Behind the rear door of a cabinet, a crank draws a rod up out of the base to unlock it. One such rod per cabinet, 20,000 a year.

Datum: the crank pin's axis with the door locked.
- The pin is 5 in diameter, with 3.5 of length between a collar and a clip. The crank's end reaches 9 round the pin, and its face is 3.05 from the middle of that length.
- A quarter turn moves the pin 20 up and 20 sideways.
- A fixed guide with a 9 mm hole lies 942 to 944 below the pin. The sill's top, also with a 9 mm hole, lies 978 below.
- Locked, the rod must be at least 10 deep in the sill; unlocked, at least 5 clear of it. It must find the hole again by itself.
- A pull on the door puts 100 N across its tip.
- Dry air beside electronics: no coating that grows whiskers.

Across the tip, 100 N acts 34 below the guide. In an 8 mm bar that is 3,400 / 50.3 = 68 MPa, so plain S235 is enough, and 8 runs loosely in the 9 mm holes. That play also lets the rod lean by about 1.2 degrees when the pin moves 20 sideways.

From eye to tip it measures 990. Locked, it stands 12 in the sill, and after the 20 stroke it is 8 clear. A 2 mm chamfer leads it back in.

A round bar would foul the crank, whose face is only 3.05 from the rod's middle. So I flatten the upper end to 3.2, which also fits the 3.5 on the pin. The flat runs to 16 past the pin, beyond the crank's 9, and then blends into the round. It spreads to 15.7 wide, with the bar's own cross-section, so nothing is added or cut away. The pin's hole is 5.3.

Cut, pointed, flattened and pierced, the rod gets a zinc flake coat, about 0.01 thick. That grows no whiskers and leaves nearly all of the 0.3 play that the eye has round the pin and along it. Hot-dip zinc would not do: it lies about 0.07 thick on each face, with runs, and could clog the hole.

CAD program (FreeCAD, mm):

```python
"""Lower rod, from the crank pin's axis. +Y points down, to the tip."""

import FreeCAD as App
import Part
from FreeCAD import Vector

HEIGHT = 1991
SILL_TOP = 66
HEADER_H = 41
HANDLE_Z = (1092, 1064)
THROW, ROD_D, ROD_FLAT, ROD_EYE, ROD_BITE, ROD_TIP = 20, 8, 24, 8, 12, 2
CRANK_PIN_D = 5
STRIKE_Z = HEIGHT - HEADER_H
ROD_L = (HANDLE_Z[1] - THROW - SILL_TOP + ROD_BITE, STRIKE_Z + ROD_BITE - HANDLE_Z[1] - THROW)  # eye to tip
length = ROD_L[0]

flat_end = ROD_FLAT - ROD_EYE
round_start = flat_end + 1.2 * ROD_D

x = 1.96 * ROD_D / 2
z = 0.4 * ROD_D / 2
flat = Part.makeBox(2 * x, ROD_FLAT, 2 * z, Vector(-x, -ROD_EYE, -z))

rectangle = Part.makePolygon([
    Vector(-x, flat_end, -z),
    Vector(x, flat_end, -z),
    Vector(x, flat_end, z),
    Vector(-x, flat_end, z),
    Vector(-x, flat_end, -z),
])
circle = Part.Circle(Vector(0, round_start, 0), Vector(0, -1, 0), ROD_D / 2)
circle.XAxis = Vector(1, 0, 0)
neck = Part.makeLoft([rectangle, Part.Wire(circle.toShape())], True)

shank = Part.makeCylinder(
    ROD_D / 2, length - ROD_TIP - round_start, Vector(0, round_start, 0), Vector(0, 1, 0)
)
tip = Part.makeCone(
    ROD_D / 2, ROD_D / 2 - ROD_TIP, ROD_TIP, Vector(0, length - ROD_TIP, 0), Vector(0, 1, 0)
)
pin_hole = Part.makeCylinder(CRANK_PIN_D / 2 + 0.15, 2 * ROD_D, Vector(0, 0, -ROD_D))

result = flat.fuse([neck, shank, tip]).cut(pin_hole)
Part.show(result)
```
